Right chassis wall of a 65 kg sweeping robot carrying 15 kg. Points are (y rearward, z above floor), mm.
- Wheel block outside: M6 at y 110/150, z 105/121. The tyre pushes up with 400 N, 63 outboard of the middle of the wall's thickness.
- Roller arm outside, turning −4° to 14° on a Ø19.8 bush at (−110, 125). Its Ø46 bearing housing at (30, 90) and Ø57 motor at (−87, 203) pass through the wall.
- Handle bracket: M6 at y −102/−62, z 394.
- Bin rail: M4 at y 253/333, z 48. The bin, wider than the chassis, slides out rearward; it fills z 62 to 311 behind (226, 124)–(165, 185).
- Covers rest at z 413; M4 screws 23 outboard of the wall's outer face at y 16, 50, 215, 256, 284.
- Cross plates: nose y −314; floor (−314, 133)–(−158, 166); tray z 252; sill y 133; tunnel (−63, 144), (106, 295); shelf z 315.
- Leads pass outward at y −168 to −142, z 360 to 365, and at y 85, z 376.
- More M4 screws: side panel (−84, 250), (44, 240), (48, 205); belt guard (89, 62), (89, 112), (−53, 59), (−10, 220); side skirt y −52/−34/76/94, z 40; electronics tray y −256/−120, z 325; sensor bridge y −234/−172/−124, z 395; front shell's spacer (−248, 351).
- Plain holes: Ø4.2 for pressed lamp standoffs at y −254/−154, z 395; Ø4.5 for the console bar's M4 screws at y 204, z 366/388.
- Hands reach the edges.

One flat wall can hold all these points true to each other, so I laser-cut it from 4 mm mild steel. The wheel gives 400 N × 63 mm = 25 N m. At the block's upper screws about 136 mm of steel is left between the holes and edges, which makes 70 MPa.

The top is bent outward by 90 degrees into a flange whose upper face lies at z 413. It carries the covers' screws and stiffens the long edge. M4 holes are tapped straight into the 4 mm, nearly six turns each.

The roller's housing moves in a slot 62 wide, open below, so the roller can be raised into it. The motor gets a slot 64 wide. Behind the wheel the plate is cut back to a low arm for the rail, and the bin passes above it.

Tabs and slots with little play locate the cross plates for welding, except the shelf, which lies under the plate's rear edge. Two windows pass the leads. The outline and the windows get a 0.3 mm edge break for hands.

The part in CadQuery (millimetres):

```python
"""Side plate right. X is y (rearward) and Y is z (above the floor); the outer face lies at Z = 0, and outboard is -Z.
PLATE_X, PLATE_OUT and COVER_SCREW_X count from the robot's middle."""

from math import atan2, cos, degrees, hypot, radians, sin, tan
import cadquery as cq

WHEEL_D = 170
AXLE_Y = 130
AXLE_Z = WHEEL_D / 2
BRUSH_D = 376
BRUSH_Y = -256
BRUSH_TILT = 12
BRUSH_Z = BRUSH_D / 2 * sin(radians(BRUSH_TILT))
ROLLER_D, ROLLER_Y = 180, 30
ROLLER = (ROLLER_Y, ROLLER_D / 2)
PIVOT = (-110, 125)
HANDLE_Y = -82
HANDLE_Z = 437
WALL = 3
LEDGE_Z = 416
FRAME_TOP = LEDGE_Z - WALL
WING_SCREW = (-248, 351)
LAMP_Y = -204
COVER_SCREW_X = 234  # under the handle's arms
DECK_SCREWS, CONSOLE_SCREWS, REAR_SCREWS = (16,), (50, 215), (256, 284)
PANEL_WELLS = [(-84, 250), (44, 240), (48, 205)]
PLATE_X, PLATE_T = 207, 4
PLATE_OUT = PLATE_X + PLATE_T
CAMERA_PLATE_Y = -316
SHELF_Z = 315


def polar(r, angle, about=(0, 0)):
    return about[0] + r * cos(radians(angle)), about[1] + r * sin(radians(angle))


def outline(corners, t):
    """A polygon with rounded corners; a third number is that corner's own radius."""
    body = cq.Workplane("XY").polyline([c[:2] for c in corners]).close().extrude(t)
    for c in corners:
        if len(c) > 2:
            body = body.edges(cq.selectors.NearestToPointSelector((c[0], c[1], t / 2))).fillet(c[2])
    return body


def slot(a, b, width, t):
    length, angle = hypot(b[0] - a[0], b[1] - a[1]), degrees(atan2(b[1] - a[1], b[0] - a[0]))
    return (
        cq.Workplane("XY")
        .center((a[0] + b[0]) / 2, (a[1] + b[1]) / 2)
        .slot2D(length + width, width, angle)
        .extrude(t)
    )


BIN_FRONT = 107
BIN_NOSE = 136
FLOOR_H = 100
BELT_CENTRES = 163.25
BELT_ANGLE = 136
MOTOR = polar(BELT_CENTRES, BELT_ANGLE, ROLLER)
SILL_Y = BIN_NOSE - 3
SILL_TAB_Z = 49
BLOCK_SCREWS = [(y, z) for y in (-20, 20) for z in (20, 36)]
RAIL_Y = 293
RAIL_TO = 350
RAIL_HOLES = [(-40, 48), (40, 48)]
RAIL_SCREWS = [(RAIL_Y + y, z) for y, z in RAIL_HOLES]
GUARD_SCREWS = [(89, 62), (89, 112)]
BELT_GUARD_SCREWS = [*GUARD_SCREWS, (-53, 59), (-10, 220)]
SIDE_CLAMPS = [(-43, 40), (85, 40)]
SIDE_CLAMP_HOLES = [(-9, 0), (9, 0)]
SIDE_SKIRT_SCREWS = [(y + u, z) for y, z in SIDE_CLAMPS for u, _ in SIDE_CLAMP_HOLES]
TUNNEL_Y = -62
SHEET_T = 2
TAB_W = 20
SILL_TAB_W = 12
TAB_PLAY = 0.2
FLOOR_TABS, TRAY_TABS, NOSE_TAB_Z = (-15, 70), (-10, 75), 175
TUNNEL_PEGS = [(TUNNEL_Y - SHEET_T / 2, 144), (BIN_FRONT - SHEET_T / 2, 295)]
TUNNEL_PEG_HOLE = 4.6
TRAY_Z = 252
CONSOLE_BAR_SCREWS = [(204, z) for z in (366, 388)]
BOX_Y = -188
BOX_SCREWS = [(BOX_Y + y, 325) for y in (-68, 68)]
BRIDGE_SCREWS = [(y, 395) for y in (-234, -172, -124)]
LAMP_SCREWS = [(LAMP_Y + y, 395) for y in (-50, 50)]


def about(centre, places):
    return [(centre[0] + x, centre[1] + y) for x, y in places]


EDGE_BREAK = 0.3  # on the frame's plates that a hand meets from below, or through the bin's bay


def floor_top(y):
    return BRUSH_Z + (FLOOR_H + PLATE_T) / cos(radians(BRUSH_TILT)) + (y - BRUSH_Y) * tan(radians(BRUSH_TILT))


FORK_SCREWS = [(y, -43) for y in (-20, 20)]
PLATE_WINDOWS = [(136, 40, (-168, 363)), (140, 56, (30, 352))]
FLANGE_FROM, FLANGE_TO = -54, 295
FLANGE_X = 242

# Tabs and slots locate the cross plates for welding, except the filter shelf, which lies in the corner under the tail.
nose_y, bend, shelf = CAMERA_PLATE_Y + SHEET_T, FRAME_TOP - 2 * PLATE_T, SHELF_Z + SHEET_T

plate = outline(
    [(nose_y, floor_top(nose_y)), (-158, floor_top(-158)), (-135, 104, 8), (-60, 100, 4), (-60, 32, 4), (0, 32, 4), (0, 153, 26), (62, 153, 26), (62, 32, 4),
     (200, 32), (RAIL_TO, 38, 8), (RAIL_TO, 58, 4), (220, 58, 6), (220, 112, 10), (158, 174, 10), (158, shelf), (FLANGE_TO, shelf), (FLANGE_TO, bend),
     (FLANGE_FROM, bend), (FLANGE_FROM, bend - 3, 2), (-272, bend - 3, 6), (nose_y, 300)],
    PLATE_T,
)

nose_tab = cq.Workplane("XY").center(nose_y, NOSE_TAB_Z).rect(2 * SHEET_T, TAB_W).extrude(PLATE_T)
floor_tabs = (
    cq.Workplane("XY", origin=(BRUSH_Y, BRUSH_Z, 0))
    .transformed(rotate=(0, 0, BRUSH_TILT))
    .pushPoints([(y, FLOOR_H + PLATE_T) for y in FLOOR_TABS])
    .rect(TAB_W, 2 * PLATE_T)
    .extrude(PLATE_T)
)
plate = plate.union(nose_tab).union(floor_tabs)

tray_slots = (
    cq.Workplane("XY")
    .pushPoints([(y, TRAY_Z - PLATE_T / 2) for y in TRAY_TABS])
    .rect(TAB_W + TAB_PLAY, PLATE_T + TAB_PLAY)
    .extrude(PLATE_T)
)
sill_slot = (
    cq.Workplane("XY")
    .center(SILL_Y - PLATE_T / 2, SILL_TAB_Z)
    .rect(PLATE_T + TAB_PLAY, SILL_TAB_W + TAB_PLAY)
    .extrude(PLATE_T)
)
plate = plate.cut(tray_slots).cut(sill_slot).cut(slot(*about(MOTOR, [(6, -2), (-19, 4)]), 64, PLATE_T))
for w, h, at in PLATE_WINDOWS:
    plate = plate.cut(cq.Workplane("XY").center(*at).rect(w, h).extrude(PLATE_T).edges("|Z").fillet(12))

# the outline and the windows, on both faces
plate = plate.faces("|Z").edges("not >Y").chamfer(EDGE_BREAK)

holes = [
    (TUNNEL_PEG_HOLE, TUNNEL_PEGS),
    (20, [PIVOT]),
    (4.2, LAMP_SCREWS),
    (4.5, CONSOLE_BAR_SCREWS),
    (6.6, about((AXLE_Y, AXLE_Z), BLOCK_SCREWS) + about((HANDLE_Y, HANDLE_Z), FORK_SCREWS)),
    (4, PANEL_WELLS + RAIL_SCREWS + SIDE_SKIRT_SCREWS + BOX_SCREWS + BRIDGE_SCREWS + [WING_SCREW] + BELT_GUARD_SCREWS),
]
for d, places in holes:
    plate = plate.cut(cq.Workplane("XY").pushPoints(places).circle(d / 2).extrude(PLATE_T))

# The inside radius of the bend is one thickness.
flange_w = FLANGE_TO - FLANGE_FROM
section = cq.Sketch().rect(flange_w, PLATE_T).vertices().chamfer(EDGE_BREAK)
corner = (
    cq.Workplane("XZ", origin=((FLANGE_FROM + FLANGE_TO) / 2, bend, PLATE_T / 2))
    .placeSketch(section)
    .revolve(90, (0, -1.5 * PLATE_T), (-1, -1.5 * PLATE_T))
)

flange = (
    cq.Workplane("XY")
    .box(flange_w, PLATE_T, FLANGE_X - PLATE_OUT - PLATE_T, centered=False)
    .translate((FLANGE_FROM, FRAME_TOP - PLATE_T, PLATE_OUT - FLANGE_X))
    .edges("|Y and <Z")
    .fillet(3)
    .faces("|Y")
    .edges("not >Z")
    .chamfer(EDGE_BREAK)
)
covers = [(y, PLATE_OUT - COVER_SCREW_X) for y in (*DECK_SCREWS, *CONSOLE_SCREWS, *REAR_SCREWS)]
flange = flange.cut(
    cq.Workplane("XZ", origin=(0, FRAME_TOP, 0)).pushPoints(covers).circle(4 / 2).extrude(PLATE_T)
)

result = plate.union(corner).union(flange)
```
